The radio panel under our drone comes off for service, and its screws find too little to bite in. Please design what they screw into.

Datum: x aft, y right, z up from the belly. Sixteen 2.2 × 9.5 mm tapping screws enter from below, with their heads seated at z 0.1. They pass a 1 mm panel and a 3 mm plywood floor whose top is at z 4.1. They stand round a rectangle, five to a side: x from 387.5 to 490.5 in steps of 25.75, y from −264.5 to −154.5 in steps of 27.5.

The floor is open from x 391 to 487 and y −261 to −158 for a transmitter; keep that free. A rib's face stands at y −151.5, and a spar ends at x 376. Behind the spar a carbon tube of 14 mm runs along y, right across this place, with its axis at x 383.1 and z 16.3; it is pushed in later.

Panel and radio weigh 70 g and see 43 g on landing, about 29 N in all. We build 120 aircraft a year.

The load is small, 29 N over sixteen screws. What matters is a thread that survives repeated removal.

A screw tip reaches z 9.6, which is 5.5 mm past the floor. The frame is 4.5 mm thick, so the screws pass right through its plastic, and the tip shows by about 1 mm.

The carbon tube rules out 5 mm. The frame's top would be at z 9.1, and the tube's underside is at z 9.3; a glue line of 0.1 mm would leave 0.1 mm, which a print's height can use up, and then the tube won't go in. With 4.5 mm the top is at z 8.6, which leaves 0.6 mm under the tube after the glue line.

I print it in ASA, lying flat, with four walls round each 1.8 mm pilot hole, so the thread forms in solid plastic. A print needs no tool at 120 a year.

It is one closed frame, so all sixteen holes keep their places while it is glued to the floor. Three sides are 9 mm wide. The fourth is 6.4 mm, because it stops 0.1 mm short of the rib; its holes still have 2 mm of plastic on that side. The inner edge matches the floor's opening, so the transmitter passes freely.

The model, in CadQuery:

```python
"""Panel doubler. Gives the radio panel's screws their length of thread.

x and y are the brief's; z = 0 here is the floor's top, the brief's z 4.1.
"""

import cadquery as cq

BOND = 0.1  # glue line
CORNER_R = 2
RADIO_PANEL = (384, 494, -268, -151)
RADIO_SCREW_EDGE, RADIO_SCREWS_A_SIDE = 3.5, 5
RIB_T = 3
RADIO_LEDGE = 7
DOUBLER_T = 4.5  # passes under the carbon tube
BAY_RIB_Y = 148.5
PLASTIC_PILOT = 1.8


def radio_screws():
    x0, x1, y0, y1 = grown(RADIO_PANEL, -RADIO_SCREW_EDGE)
    last = RADIO_SCREWS_A_SIDE - 1
    return [(x0 + (x1 - x0) * i / last, y0 + (y1 - y0) * j / last) for i in range(last + 1) for j in range(last + 1) if {i, j} & {0, last}]


def grown(box, by):
    return box[0] - by, box[1] + by, box[2] - by, box[3] + by


def middle_of(box):
    return (box[0] + box[1]) / 2, (box[2] + box[3]) / 2


def oblong(box, height, radius):
    return (
        cq.Workplane("XY")
        .center(*middle_of(box))
        .rect(box[1] - box[0], box[3] - box[2])
        .extrude(height)
        .edges("|Z")
        .fillet(radius)
    )


x0, x1, y0, _ = grown(RADIO_PANEL, 2)
pilots = cq.Workplane("XY").pushPoints(radio_screws()).circle(PLASTIC_PILOT / 2).extrude(DOUBLER_T)
doubler = (
    oblong((x0, x1, y0, -BAY_RIB_Y - RIB_T - BOND), DOUBLER_T, CORNER_R)
    .cut(oblong(grown(RADIO_PANEL, -RADIO_LEDGE), DOUBLER_T, CORNER_R))
    .cut(pilots)
)

result = doubler
```
